A robot's leads pass up through the middle of its turning waist. This part stands still there, guides them and keeps the gear grease away from them.

Heights are from the underside of the waist reducer's fixed hub:
- The hub has a 48.1 mm bore, four M4 threads on a 76 mm circle in its underside, and a recess there for a 60 x 3 O-ring.
- Right under the hub, the part stands in a 96 mm hole in the base.
- From 40 to 108 mm up, gears spin round it at about 790 rpm. Their bore is 50 mm at the narrowest.
- From 109 to 117 mm up, an oil seal for a 48 mm shaft runs on it. The seal turns with the turret, 170° each way at 150°/s.
- Twelve leads of 5 to 10 mm and a 4 mm hose pass inside, and twist as the turret turns.
- 1,500 a year.

The seal sets the outside at 48 mm, which also leaves 1 mm to the spinning gear. A 42 mm bore keeps a 3 mm wall. The thirteen lines fill 462 of its 1,385 mm², a third, so they have room to twist.

At the bottom is an 86 mm flange, 4 mm thick. It covers the O-ring recess and carries the four screws, and it clears the 96 mm hole by 5 mm all round. The top ends 123 mm above the hub's underside, 6 mm beyond the seal, so grease that creeps past the lip doesn't run straight in among the leads.

The part is turned from C45 bar, and the 48 mm outside is ground because the seal lip runs on it. The edges have 1 mm chamfers, except at the top; at the bore they spare the cable jackets. At the top outer edge a 1 mm chamfer is too little: the seal comes down over it with the turret, lip first, and can catch, as such an edge starts at 46 mm and a 48 mm shaft should start at 44.5 mm or less. So the top 5 mm of the outside tapers from 48 to 44.5 mm, which is 19° a side. The taper begins 1 mm above the seal, so the lip runs on the full 48 mm. The bore's chamfer at the top is 0.5 mm, which leaves a 0.75 mm rim. Oil protects the steel.

The model, in CadQuery:

```python
"""Cable pipe. z is up from the underside of the robot's base; the hub's underside is at z = 184."""

import cadquery as cq

LEAD = 1
WAIST_SEAT = 184
PIPE_D, PIPE_BORE, PIPE_PCD, PIPE_TOP = 48, 42, 76, 307
TAPER_D, TAPER_LENGTH = 44.5, 5  # at the pipe's top, where the oil seal slides on
FLANGE_D, FLANGE_T = 86, 4
CLEAR = 4.5  # M4

start = WAIST_SEAT - FLANGE_T

# the bore's upper chamfer runs out 0.5 mm above the top, so that 0.5 mm of it is left inside the taper's rim
profile = [
    (FLANGE_D / 2 - LEAD, start),
    (FLANGE_D / 2, start + LEAD),
    (FLANGE_D / 2, WAIST_SEAT - LEAD),
    (FLANGE_D / 2 - LEAD, WAIST_SEAT),
    (PIPE_D / 2, WAIST_SEAT),
    (PIPE_D / 2, PIPE_TOP - TAPER_LENGTH),
    (TAPER_D / 2, PIPE_TOP),
    (PIPE_BORE / 2 + LEAD - 0.5, PIPE_TOP),
    (PIPE_BORE / 2, PIPE_TOP + 0.5 - LEAD),
    (PIPE_BORE / 2, start + LEAD),
    (PIPE_BORE / 2 + LEAD, start),
]
pipe = cq.Workplane("XZ").polyline(profile).close().revolve(360, (0, 0), (0, 1))

screw_holes = (
    cq.Workplane("XY", origin=(0, 0, start))
    .polarArray(PIPE_PCD / 2, 45, 360, 4)
    .circle(CLEAR / 2)
    .extrude(FLANGE_T)
)

result = pipe.cut(screw_holes)
```
